- Weather cover for a satellite navigation antenna on top of a drone's sensor pod.
- The antenna is a patch of 25 x 25 mm, 8 mm high, bonded to a flat deck of glass-cloth laminate. Its middle is the datum.
- Its lead goes down through a 10.5 mm hole in the deck, 4 mm forward of the datum.
- The cover must let signals at about 1.6 GHz through from the whole sky.
- Rain, airflow and washing with decontaminant: no ledges that hold liquid, and no leak at the deck.
- It is not opened in service.
- 30 a year.

Metal or carbon would blind the antenna, so the cover is nylon. At 30 a year a mould isn't worth making, and sintering PA12 gives a free curve directly. Sintered nylon is porous, so the part is smoothed, sealed and painted to wash clean.

The shape is a low hump on an oval foot of 50 x 62 mm, 23 mm high, with its crown leaning 8 mm forward. Smooth sides shed water and leave nothing to scrub round.

The wall is about 2 mm, thickening to some 3.4 mm at the crown. Inside, the crown stands about 11.5 mm above the antenna, so the patch touches nothing.

It has no screws. The foot is bonded all round to the deck, which seals the lead's hole as well. The price is that a failed antenna means cutting the cover off.

The model, in CadQuery:

```python
"""Radome."""

import cadquery as cq

RADOME = [(0, 25, 31, 0), (9, 22, 26, -1), (17, 15, 17, -4), (21.5, 8, 9, -7), (23, 3, 3.5, -8)]  # height, half width, half length, lean


def radome_body(inset=0):
    sections = []
    for z, a, b, lean in RADOME[:-1] if inset else RADOME:
        height = z - inset * (0.5 + z / RADOME[-1][0] / 2)
        section = cq.Workplane("XY", origin=(0, lean, height)).ellipse(a - inset, b - inset)
        sections.append(section.val())
    return cq.Workplane(obj=cq.Solid.makeLoft(sections))


radome = radome_body().cut(radome_body(2))

result = radome
```
